- Keeps the knees of two landing-gear bows at their spacing on one side of a drone.
- Both bows are 18 mm tubes, bent to R90 at the knee.
- Datum: the front bow's axis at the middle of its bend. The rear bow's axis passes 56.5 behind it.
- Seen square to the brace, the bows spread towards the body: the front one leans 3° forward, the rear one 10° aft.
- The bows carry the landing by themselves; the brace only holds the distance.
- It must go in sideways: the bows aren't parallel, so it can't be slid along them.
- Wet grass, mud, -10 to +50 °C.
- 200 a year, two per aircraft, the same piece left and right.

Two saddles at odd angles on a short strut would need a fixture to machine. Sintered PA12 gives the angles for nothing, and the low load allows it.

The strut is a tube of 14 with a 1.6 wall. At each end sits an open saddle, 15 long, turned to its own bow. A saddle wraps a little less than half of the tube, stopping 2 short of its middle, so brace and bow go together sideways and are bonded. The brace won't pass between two bows that already stand in place: over the saddles' edges it is 56.5 - 2 x 2 = 52.5 long, and the tubes leave only about 38 between them. It is set on the front bow from behind, and the rear bow is then brought onto it, before anything else ties the two bows together.

The saddles are straight but the bows are curved. Over 15 mm an R90 bend departs from straight by 15² / (8 x 90) = 0.3. The bore is therefore 18.6, which leaves 0.3 all round for that curve and the glue.

The strut's bore runs through into both saddles.

The model, in CadQuery:

```python
"""Knee brace. A short tube with an open saddle at each end, bonded between the bows' knees."""

import math
import cadquery as cq

ARM_Z = 333
GLUE = 0.1
SHELL_WALL = 1.3
TUB_Z = -116
BAY_Z = TUB_Z + SHELL_WALL + 2 * GLUE
SKID_Y = 237
SKID_Z = 15
BOW_D = 18
BOW_BEND_R = 5 * BOW_D  # wide enough to bend 6061-T6 cold
STRUT_X, STRUT_PITCH, STRUT_RAKE, STRUT_LEAN, KNEE_HEIGHT = -9, 50, 8, 13, 176
GEAR_X, BOW_PITCH, BOW_ROOT_Y = 9, 94, 86
RAIL_HEIGHT = 12.5
BOW_Z = ARM_Z + BAY_Z - RAIL_HEIGHT
TEE_WALL = 1.6
STRUT_START = 18
BRACE_D = 14
BRACE_SADDLE = 15


STRUT_WAY = cq.Vector(math.sin(math.radians(STRUT_RAKE)), 0, math.cos(math.radians(STRUT_RAKE)))


def skid_place(side):
    """The frame of a leg: on the skid's axis between the struts, leaning with them."""
    return cq.Location((STRUT_X, side * SKID_Y, SKID_Z), (1, 0, 0), side * STRUT_LEAN)


def bow_points(end):
    """Foot, knee and root of the front (end -1) or rear (end 1) bow, from left to right."""

    def leg(side, s):
        at = cq.Vector(end * STRUT_PITCH / 2, 0, 0) + STRUT_WAY * s
        return cq.Vector(*(skid_place(side) * cq.Location(at)).toTuple()[0])

    def root(side):
        return cq.Vector(GEAR_X + end * BOW_PITCH / 2, side * BOW_ROOT_Y, BOW_Z)

    return [leg(-1, STRUT_START), leg(-1, KNEE_HEIGHT), root(-1), root(1), leg(1, KNEE_HEIGHT), leg(1, STRUT_START)]


def knee(end, side):
    """A bow's corner on one side, and the ways from there to its root and to its foot."""
    foot, corner, root = bow_points(end)[::-side][:3]
    return corner, (root - corner).normalized(), (foot - corner).normalized()


def knee_middle(end, side):
    """Where a straight saddle lies best on the middle of a knee's bend, and the bow's way there toward the body."""
    corner, up, down = knee(end, side)
    inward = BOW_BEND_R * (1 / math.sin(up.getAngle(down) / 2) - 1) + BRACE_SADDLE ** 2 / (16 * BOW_BEND_R)
    return corner + (up + down).normalized() * inward, (up - down).normalized()


def brace_plane(side):
    """From the middle of the front knee to that of the rear one, with y along the bows."""
    (front, front_way), (rear, rear_way) = (knee_middle(end, side) for end in (-1, 1))
    return cq.Plane(origin=front, xDir=rear - front, normal=(rear - front).cross(front_way + rear_way))


plane, bore = brace_plane(-1), BOW_D + 6 * GLUE
seats = []
for end in (-1, 1):
    middle, way = knee_middle(end, -1)
    at, on = plane.toLocalCoords(middle), plane.toLocalCoords(middle + way)
    seats.append(
        cq.Plane(
            origin=at,
            xDir=cq.Vector(on.y - at.y, at.x - on.x, 0) * -end,
            normal=cq.Vector(on.x - at.x, on.y - at.y, 0),
        )
    )
span = seats[1].origin.x

saddle_r, saddle_edge = bore / 2 + TEE_WALL, 2
half_chord = math.sqrt(saddle_r ** 2 - saddle_edge ** 2)

brace = cq.Workplane("YZ", origin=(4, 0, 0)).circle(BRACE_D / 2).extrude(span - 8)
for seat in seats:
    brace = brace.union(
        cq.Workplane(seat)
        .moveTo(saddle_edge, -half_chord)
        .threePointArc((saddle_r, 0), (saddle_edge, half_chord))
        .close()
        .extrude(BRACE_SADDLE / 2, both=True)
    )
brace = brace.cut(cq.Workplane("YZ").circle(BRACE_D / 2 - TEE_WALL).extrude(span))
for seat in seats:
    brace = brace.cut(cq.Workplane(seat).circle(bore / 2).extrude(BRACE_SADDLE, both=True))

result = brace
```
